Two servos, back to back, lift a small robot arm. They need a bracket that holds them on the arm's turntable. The datum is the turntable's face on its axis, z up.

- Turntable: a 42 mm flange with M3 threads at x ±12, y ±12. Four more screws pass down through it on a 14 mm circle.
- Shoulder axis: along y, at z = 42.
- Servos: output faces at y ±34, bodies hanging down. M2 threads 8 and 29 mm below the axis, x ±10; the screw heads are 1.6 mm high. Output discs are 19.6 mm across and stand out 3.5 mm. Plug sockets lie 14.6 to 25 mm below the axis, x ±4.2, on the same faces.
- The arm's fork swings from level in front to level behind. Its cheeks run at y ±37.5, its cross-piece 25 mm from the axis.
- Torque: 2.7 N m from each servo.
- Four a year.

A U folded from one sheet ties both servos to the turntable, and at four a year two bends are cheap. The hard limit is the fork: only 3.5 mm lies between servo face and cheek, and the screw heads take 1.6 of it. Sheet of 1.52 mm leaves 0.4 mm; 1.9 mm sheet would leave nothing.

The walls are 46 mm wide, which keeps their edges 2 mm inside the fork's cross-piece when the arm is level. They stop 4.5 mm below the axis. The clearance for each output disc is then an open notch, and the servo drops in from above with its disc on.

At stall each M2 screw carries about 47 N, or 15 MPa on the hole's edge. The thin floor rests on the turntable's flange and is held by eight screws.

A window over each socket lets the plug in. The 5052 takes the tight bends, and paint covers it.

CAD program (FreeCAD, mm):

```python
"""Shoulder housing."""

import math
import FreeCAD as App
import Part
from FreeCAD import Vector

THIN = 1.52
CLEAR2 = 2.4
CLEAR3 = 3.4
SERVO_FACE = 16
HORN_D = 19.6
SERVO_HOLES = [(x, y) for x in (-8, -29) for y in (-10, 10)]
SOCKETS_X = (-25, -14.6)
SOCKETS_HALF = 4.2
HORN_HOLES = [(7 * math.cos(math.radians(a)), 7 * math.sin(math.radians(a))) for a in range(45, 360, 90)]
HUB_TOP = 15
SHOULDER_Z, SHOULDER_SERVO_Y, HOUSING_HALF, HOUSING_TOP = 57, 18, 23, 52.5
BOTH = (-1, 1)
EPS = 1e-4


def on(axis, u, v, w):
    return Vector(*{"x": (w, u, v), "y": (u, w, v), "z": (u, v, w)}[axis])


def bosses(axis, d, spots, low, high):
    """Cylinders along an axis; spots are in the two other coordinates."""
    return [Part.makeCylinder(d / 2, high - low, on(axis, u, v, low), on(axis, 0, 0, 1)) for u, v in spots]


def square(pitch):
    return [(a * pitch / 2, b * pitch / 2) for a in BOTH for b in BOTH]


ORIGIN = [(0, 0)]


def plug_window(axis):
    """An opening over a servo's sockets, 1 wider all round."""
    half = SOCKETS_HALF + 1
    low, high = SOCKETS_X[0] - 1, SOCKETS_X[1] + 1
    box = Part.makeBox(2 * half, 80, high - low, Vector(-half, -40, axis + low))
    return box.makeFillet(1, [e for e in box.Edges if abs(e.CenterOfMass.y) < EPS])


HUB_SCREWS = square(24)


def trough(half_x, half_y, low, high, r):
    """A block whose two lower edges along x are rounded by r."""
    box = Part.makeBox(2 * half_x, 2 * half_y, high - low, Vector(-half_x, -half_y, low))
    edges = [e for e in box.Edges if abs(e.CenterOfMass.x) < EPS and abs(e.CenterOfMass.z - low) < EPS]
    return box.makeFillet(r, edges)


def channel(inside, t, leg):
    """A U whose web's outer face lies on z = 0, bent to a radius of one thickness."""
    outer = trough(HOUSING_HALF, inside + t, 0, leg, 2 * t)
    inner = trough(HOUSING_HALF + 1, inside, t, leg + 1, t)
    return outer.cut(inner)


HOUSING_IN = SHOULDER_SERVO_Y + SERVO_FACE

axis = SHOULDER_Z - HUB_TOP
top = HOUSING_TOP - HUB_TOP
housing = channel(HOUSING_IN, THIN, top)
corners = [
    e for e in housing.Edges
    if abs(abs(e.CenterOfMass.x) - HOUSING_HALF) < EPS and abs(e.CenterOfMass.z - top) < EPS
]
housing = housing.makeFillet(2, corners)

cutters = bosses("y", HORN_D + 1, [(0, axis)], -40, 40)
cutters += bosses("y", CLEAR2, [(y, axis + x) for x, y in SERVO_HOLES], -40, 40)
cutters.append(plug_window(axis))
cutters.append(Part.makeBox(14, 80, 2.4, Vector(-7, -40, 8)))
cutters += bosses("z", CLEAR3, HORN_HOLES + HUB_SCREWS, 0, THIN)
cutters += bosses("z", 6, ORIGIN, 0, THIN)
for cutter in cutters:
    housing = housing.cut(cutter)

result = housing.removeSplitter()
Part.show(result)
```
